- Stands forward from a server's side wall. It carries one end of the removable front cover and holds the cables that leave sideways.
- Datum: y from the chassis front edge (forward is minus), z from mid-height, x from the wall's outer face.
- Wall: two M3 threads at y 22, z ±9.
- Cover: a 2 mm web from y -64 to -62, with slots 2.3 mm wide (x -0.4 to 1.9) and 11.5 mm high at z ±15. The web must stop at y -62.
- Two sprung bolts in the cover, 3.4 mm high, y -70.5 to -64.2, z ±15, come from inside and reach x 3. Their rear faces slope, from x -1 at y -64.2 to x 2.9 at y -69.9; their front faces are square. They must be pushed back on fitting and then hold.
- Nothing may pass y -74.
- Pull on the cover: 25 N per bolt. Half the cover weighs about 2.5 N.
- Cords up to 8 mm must go in without unplugging.
- 40,000 a year, for left and right walls.

All the interfaces lie in one plane beside the wall, so a flat blank does the job. With no bends, the same piece fits left and right. I take 1.5 mm galvanised steel, which has 0.8 mm of play in the cover's slots, and tumble it because cables rub on its edges.

Two tongues, 11 mm high, reach 11.3 mm beyond a shoulder at y -62. The shoulder stops the web. Each tongue's tip pushes its bolt aside until the bolt springs through a window of 6.9 x 4.2 mm. Pulled forward, the bolt meets the window's front edge after 0.2 mm. The steel left there is 2.6 mm wide; 25 N over its two sides is about 3 MPa.

The weight acts in the plane of the sheet, where it is stiff. Behind the shoulder a 36 x 27 mm loop holds the cables. Its 10 mm throat is open at the top, so cords are laid in from above.

The part in OpenSCAD (millimetres):

```openscad
// Cable bracket.

$fn = 96;

W = 2;
M3_CLEAR = 3.4;
WEB = -64;
BOLT_Z = [-15, 15];
BOLT_Y = WEB - 6.5;
BRACKET_T = 1.5;
BRACKET_SCREWS = [[22, -9], [22, 9]];

shoulder = WEB + W;
half_outline = [[shoulder, 24], [-14, 24], [-4, 15], [30, 15]];
outline = concat(
    half_outline,
    [for (i = [len(half_outline) - 1 : -1 : 0]) [half_outline[i][0], -half_outline[i][1]]]
);

module tiles(centres, size, radius) {
    for (c = centres)
        translate(c)
            offset(r = radius)
                square([size[0] - 2 * radius, size[1] - 2 * radius], center = true);
}

module tongues() {
    tiles([for (z = BOLT_Z) [(BOLT_Y + shoulder) / 2, z]], [shoulder - BOLT_Y + 5.6, 11], 2);
}

module slots() {
    tiles([for (z = BOLT_Z) [(BOLT_Y + WEB) / 2, z]], [WEB - BOLT_Y + 0.4, 4.2], 0.7);
}

// loop for the cables
module loop() {
    tiles([[(shoulder + 9 - 17) / 2, 2.5]], [-17 - (shoulder + 9), 27], 6);
}

module gap() {
    translate([-24, 17.5])
        square([10, 15], center = true);
}

module screws() {
    for (p = BRACKET_SCREWS)
        translate(p)
            circle(d = M3_CLEAR);
}

module bracket() {
    // profile drawn in Y and Z, thickness along X
    rotate([90, 0, 90])
        linear_extrude(height = BRACKET_T)
            difference() {
                union() {
                    polygon(outline);
                    tongues();
                }
                slots();
                loop();
                gap();
                screws();
            }
}

bracket();
```
